This case holds the two-stage gearing between a motor and the brush roller of a floor robot, and keeps dust out; a flat lid closes it, and 50,000 are needed a year. Measured from the motor's axis and face, the motor is 24.4 mm across with a 6.4 mm centring boss and two M3 threads 8.5 mm to either side of the line of gears; a 2 mm pin at 18 mm carries a gear of 30.7 mm diameter, and at 36.8 mm a nylon gear of 24 mm has an 11 mm journal that leaves through the motor's side at 1,100 rpm, with 4 N across it, or 10 N in a jam. The gears fill the space from 2.3 to 10.2 mm above the motor's face, the housing offers two 1.75 mm holes in that face's plane at 17 mm along and 18.4 mm to each side, and a wall stands 14 mm above it.

The journal decides the material. At 1,100 rpm its surface runs at 0.63 m/s, and in a 2 mm thick wall 4 N presses with 4 / (11 × 2) = 0.18 MPa. Greased nylon on acetal runs well at that, so the case is its own bearing, with a hole of 11.25 mm.

The outline follows the three axes with radii of 14.7, 18 and 14.7 mm. Inside walls of about 2 mm, that leaves roughly 0.6 mm round the two large gears, and 0.4 mm where the two screw bosses beside the middle gear stand into the tub.

Case height is 10.4 mm, so the 14 mm of room still takes a lid. Two bosses beside the middle gear are bored right through, so one pair of long screws holds lid and case on the housing. A third boss behind the motor's axis takes a short screw for the lid alone. Everything draws straight out of the mould.

The part in build123d (millimetres):

```python
"""Roller gear case."""

from math import acos, cos, degrees, hypot, radians, sin, tan
from build123d import *

def polar(r, angle, x=0.0, y=0.0):
    return x + r * cos(radians(angle)), y + r * sin(radians(angle))


def both(*points):
    """Each point on the left and on the right."""
    return [(x, side * y) for x, y in points for side in SIDES]


SIDES = (1, -1)
DRAFT = 0.7
WALL = 2.0
PLAY = 0.3
LEAN = tan(radians(DRAFT))
S_PILOT = 1.75
S_CLEAR = 2.5
S_BOSS = 4.8
LEAD_IN = 0.3
ROLLER_STAGES = [(0.5, 12, 60, 0.3), (0.8, 19, 28, 0)]


def axes_of(stages):
    """How far each shaft of a straight train lies from the motor's."""
    return [sum(m * (a + b) / 2 for m, a, b, _ in stages[:k + 1]) for k in range(len(stages))]


ROLLER_AXES = axes_of(ROLLER_STAGES)
ROLLER_DEEP = 10.4
GEAR_Z = WALL + PLAY
PIN_SEAT = 2.05
MOTOR_HOLES = 8.5
ROLLER_OUTLINE = [(0, 14.7), (ROLLER_AXES[0], 18), (ROLLER_AXES[1], 14.7)]
ROLLER_SCREWS = [(-10.8, 0), *both((17, 18.4))]


def poly(*points, r=0):
    face = Face(Wire.make_polygon([Vector(*p) for p in points]))
    return face.fillet_2d(r, face.vertices()) if r else face


def rect(x0, x1, y0, y1, r=0):
    (x0, x1), (y0, y1) = sorted((x0, x1)), sorted((y0, y1))
    return poly((x0, y0), (x1, y0), (x1, y1), (x0, y1), r=r)


def disc(r, x=0, y=0):
    return Face(Wire.make_circle(r, Plane((x, y, 0))))


def chain(*points):
    """A closed outline: a point leads on in a line, a list [through, to] in an arc."""
    edges, at = [], points[0]
    for p in (*points[1:], points[0]):
        to = p[1] if isinstance(p, list) else p
        if hypot(to[0] - at[0], to[1] - at[1]) > 1e-6:
            edges.append(Edge.make_three_point_arc(at, *p) if isinstance(p, list) else Edge.make_line(at, to))
        at = to
    return Face(Wire(edges))


def pod(circles, inset=0):
    """The outline round circles (x, r) that stand in a row on X."""
    c = [(x, r - inset) for x, r in circles]
    turns = [degrees(acos((a[1] - b[1]) / (b[0] - a[0]))) for a, b in zip(c, c[1:])]
    on = lambda k, angle: polar(c[k][1], angle, c[k][0])
    points, last = [on(0, turns[0]), [on(0, 180), on(0, -turns[0])]], len(c) - 1
    for k in range(1, last):
        points += [on(k, -turns[k - 1]), [on(k, -(turns[k - 1] + turns[k]) / 2), on(k, -turns[k])]]
    points += [on(last, -turns[-1]), [on(last, 0), on(last, turns[-1])]]
    for k in range(last - 1, 0, -1):
        points += [on(k, turns[k]), [on(k, (turns[k - 1] + turns[k]) / 2), on(k, turns[k - 1])]]
    return chain(*points)


def straight(face, z0, z1):
    return Solid.extrude(Pos(0, 0, z0) * face, Vector(0, 0, z1 - z0))


def drawn(face, z0, z1, draft=DRAFT):
    """An extrusion with draft: it has the sketch's size at z0 and narrows toward z1."""
    solid = straight(face, z0, z1)
    sides = [f for f in solid.faces() if abs(f.normal_at().Z) < 0.5]
    return solid.draft(sides, Plane((0, 0, z0), z_dir=(0, 0, 1 if z1 > z0 else -1)), draft)


def rib(x0, x1, y0, y1, root, tip):
    return drawn(rect(x0, x1, y0, y1), root, tip)


def rod(x, y, d, z0, z1):
    return straight(disc(d / 2, x, y), z0, z1)


def boss(x, y, d, root, tip):
    """A drafted pin, or the hole that one leaves: d across at its tip."""
    return Solid.make_cone(d / 2 + LEAN * abs(tip - root), d / 2, abs(tip - root), Plane((x, y, root), z_dir=(0, 0, 1 if tip > root else -1)))


def pilot(x, y, d, mouth, end):
    """A cored hole with a lead-in and draft, d across halfway down."""
    way, taper = 1 if end > mouth else -1, LEAN * abs(end - mouth) / 2
    return Pos(x, y) * turned((0, mouth - way * 0.01), (d / 2 + taper + LEAD_IN, mouth - way * 0.01), (d / 2 + taper, mouth + way * LEAD_IN), (d / 2 - taper, end),
                              (0, end))


def turned(*profile):
    """A revolve about Z of an outline in (radius, height)."""
    return Solid.revolve(Plane.XZ * chain(*profile), 360, Axis.Z)


def join(*solids):
    add(list(solids))


def cut(*solids):
    add(list(solids), mode=Mode.SUBTRACT)


def gear_case(outline, deep, screws, pins, foot):
    """The tub, motor seat, screw bosses, and seats for the pins, which reach down to foot."""
    join(drawn(pod(outline), 0, deep))
    cut(drawn(pod(outline, WALL), deep + 1, WALL))
    join(*[boss(x, y, S_BOSS - 0.4, 0, deep) for x, y in screws], rib(1 - outline[0][1], screws[0][0], -1.6, 1.6, 0, deep),
         *[boss(x, 0, 5, 0, foot - 1.4) for x in pins if foot], *[rod(x, 0, 4, 1, GEAR_Z - 0.1) for x in pins])
    cut(rod(0, 0, 6.6, -1, 3), *[rod(0, s * MOTOR_HOLES, 3.2, -1, 3) for s in SIDES], *[rod(x, 0, PIN_SEAT, foot, 4) for x in pins])


with BuildPart() as case:
    gear_case(ROLLER_OUTLINE, ROLLER_DEEP, ROLLER_SCREWS, ROLLER_AXES[:1], 0)
    join(*[boss(x, y, S_BOSS + 0.4, 0, ROLLER_DEEP) for x, y in ROLLER_SCREWS[1:]])
    cut(rod(ROLLER_AXES[1], 0, 11.25, -1, 3), pilot(*ROLLER_SCREWS[0], S_PILOT, ROLLER_DEEP, 3),
        *[pilot(x, y, S_CLEAR, ROLLER_DEEP, -0.1) for x, y in ROLLER_SCREWS[1:]])

result = case.part
```
